Air for two lift cylinders has to be shared out at each end of a machine frame. Design the distributor. It has two separate circuits, one to raise and one to sink, and each needs three G1/8 ports: one inlet and two outlets.

It hangs under a level cross member of 75 mm square tube. Two M5 threads in the tube's underside lie 9.5 mm from the tube's middle, toward the open side, and 54 mm apart along it; the wall is 6 mm. Fittings may leave toward the open side and to both ends, but not downward or back. They are up to 16.2 mm across the corners of their hexagons, and 14 mm above these. Some are elbows that swivel, with an arm 13 mm thick that reaches 24 mm from the port's axis. The block must stay within the tube's width, and at most 60 mm below it.

Working pressure is 6 bar, and it must stand 10. Dusty, with some moisture and oil in the air. 80 a year.

Three crossing drillings per circuit make the distributor, so a milled block of aluminium 6061-T6 is enough, anodised against moisture. It measures 70 × 35 × 50 mm, with its front flush with the tube's side.

Each circuit is one blind drilling of 8.8 mm along the block, 56 mm deep. One enters from the left end, 37 mm below the tube, the other from the right, 13 mm below it. Each entry is itself a G1/8 port. Two more ports in the front meet each drilling, 15 mm either side of the middle. No drilling needs a plug.

The front ports are 30 mm apart sideways and 24 mm in height, which leaves 7.8 mm between the hexagons' corners. An elbow can't turn right round, since its arm meets the fitting above or below it, and also the one beside it, whose body begins at 30 − 7 = 23 mm. Set 35° or more off the lines to both, it passes: the arm's axis is then at least 24 × sin 35° = 13.8 mm from theirs, and 13.5 mm are needed. Between the two circuits at least 14 mm of metal remain, ample for 10 bar.

Two 5.5 mm holes run up through the block behind the drillings. Its screws are M5 × 60, and so reach 10 mm beyond it, through the whole wall.

The part in CadQuery (millimetres):

```python
"""End air block.

z = 0 is the tube's underside, and +x points to the open side.
x = 0 lies on the galleries' axes, 25.5 from the tube's middle.
"""

import math
import cadquery as cq

SIDES = (-1, 1)  # left, right, seen from the front
CLEAR = {3: 3.4, 4: 4.5, 5: 5.5, 6: 6.6, 8: 9, 10: 11, 12: 13, 16: 18}  # clearance holes
G18 = (9.728, 0.907)  # ISO 228 G1/8
PORT_DEPTH = {G18: 8.5}  # ISO 1179
DRILL_POINT = 118  # the drill's angle
AIR_BLOCK_L, AIR_BLOCK_FRONT, AIR_BLOCK_DROP, FRONT_PORT_DEPTH = 70, 12, 50, 11
GALLERY_ZS, BRANCH_Y = (-37, -13), 15  # to raise and to sink, under the cross member
GALLERY_ENDS, GALLERY_REACH = list(zip(SIDES, GALLERY_ZS)), AIR_BLOCK_L / 2 + BRANCH_Y + 6
STRAIGHT_PORTS, ELBOW_PORTS = ([(t * s * BRANCH_Y, z) for s, z in GALLERY_ENDS] for t in (1, -1))
END_BLOCK_T, END_BLOCK_SCREWS = 35, [(-16, s * 27) for s in SIDES]


def core(size):
    """The tap drill of a thread."""
    return round(size[0] - size[1], 1)


def port(size, reach):
    """A blind thread down from the origin, with the core hole and the drill's point beyond it."""
    r, length = core(size) / 2, PORT_DEPTH[size]
    tip = reach + r / math.tan(math.radians(DRILL_POINT / 2))
    return (
        cq.Workplane("XZ")
        .polyline([(0, 0), (size[0] / 2, 0), (size[0] / 2, -length), (r, -length), (r, -reach), (0, -tip)])
        .close()
        .revolve(360, (0, 0), (0, 1))
    )


block = (
    cq.Workplane("XY")
    .box(END_BLOCK_T, AIR_BLOCK_L, AIR_BLOCK_DROP, centered=(False, True, False))
    .translate((AIR_BLOCK_FRONT - END_BLOCK_T, 0, -AIR_BLOCK_DROP))
    .faces(">Z")
    .workplane(origin=(0, 0, 0))
    .pushPoints(END_BLOCK_SCREWS)
    .hole(CLEAR[5])
)

# Two galleries along y, one to raise and one to sink a pair of cylinders.
gallery = port(G18, GALLERY_REACH)
for s, z in GALLERY_ENDS:
    block = block.cut(gallery.rotate((0, 0, 0), (1, 0, 0), -90 * s).translate((0, s * AIR_BLOCK_L / 2, z)))

front_port = port(G18, FRONT_PORT_DEPTH).rotate((0, 0, 0), (0, 1, 0), 90)
for y, z in STRAIGHT_PORTS + ELBOW_PORTS:
    block = block.cut(front_port.translate((AIR_BLOCK_FRONT, y, z)))

result = block
```
